- Needed: the surface that a patient's foot stands on in a walking trainer, 200 a year for left and right feet.
- It is bonded to a flat metal footplate. Datum: the plate's middle line and the ankle axis; for the right foot x points outward and y forward.
- The plate runs from y = −82 to 170. Upright rails stand beside the foot with inner faces at x = ±51, from y = −30 to 66.
- A pressure film lies flush in the plate. Its zones, 22 mm across, are centred at (0, −48), (−28, 102), (28, 92) and (−12, 146), and must feel the foot through your part.
- Load: up to 1,000 N on one foot, at every step.

The foot needs grip, and the film below needs the load passed on without much spreading. A 1.5 mm rubber sheet does both: it is thin against the 22 mm zones and covers all four.

It is die cut in one stroke. The piece is 252 mm long, like the plate, and at most 101 mm wide, which leaves at least 0.5 mm to each rail so that its edge does not ride up when it is bonded. The heel corners have a radius of 42 mm. At the toes the outer corner is rounder than the inner one, 48 against 34 mm, as a foot is.

Both faces are plain, so the right piece turned over is the left one, and one die cuts both. There are no holes, since the bond holds it over its whole area.

The part in CadQuery (millimetres):

```python
"""Insole."""

import cadquery as cq

FOOT_HALF, HEEL_Y, TOE_Y = 57, -82, 170
INSOLE_T = 1.5
RAIL_T = 6


def outline(points):
    """A polygon; a third number rounds that corner."""
    corners = [p[:2] for p in points]
    sketch = cq.Sketch().polygon([*corners, corners[0]])
    for x, y, radius in (p for p in points if len(p) > 2):
        sketch = sketch.vertices(cq.selectors.NearestToPointSelector((x, y, 0))).fillet(radius).reset()
    return sketch


def slab(sketch, z0, z1):
    """Extrudes a sketch between two heights."""
    return cq.Workplane("XY", origin=(0, 0, z0)).placeSketch(sketch).extrude(z1 - z0)


def foot_outline():
    """Round heel and toe."""
    half = FOOT_HALF - RAIL_T - 0.5
    return outline([
        (-43, HEEL_Y, 42),
        (43, HEEL_Y, 42),
        (half, 46, 200),
        (half, TOE_Y, 48),
        (-half, TOE_Y, 34),
        (-half, 46, 200),
    ])


result = slab(foot_outline(), 0, INSOLE_T)
```
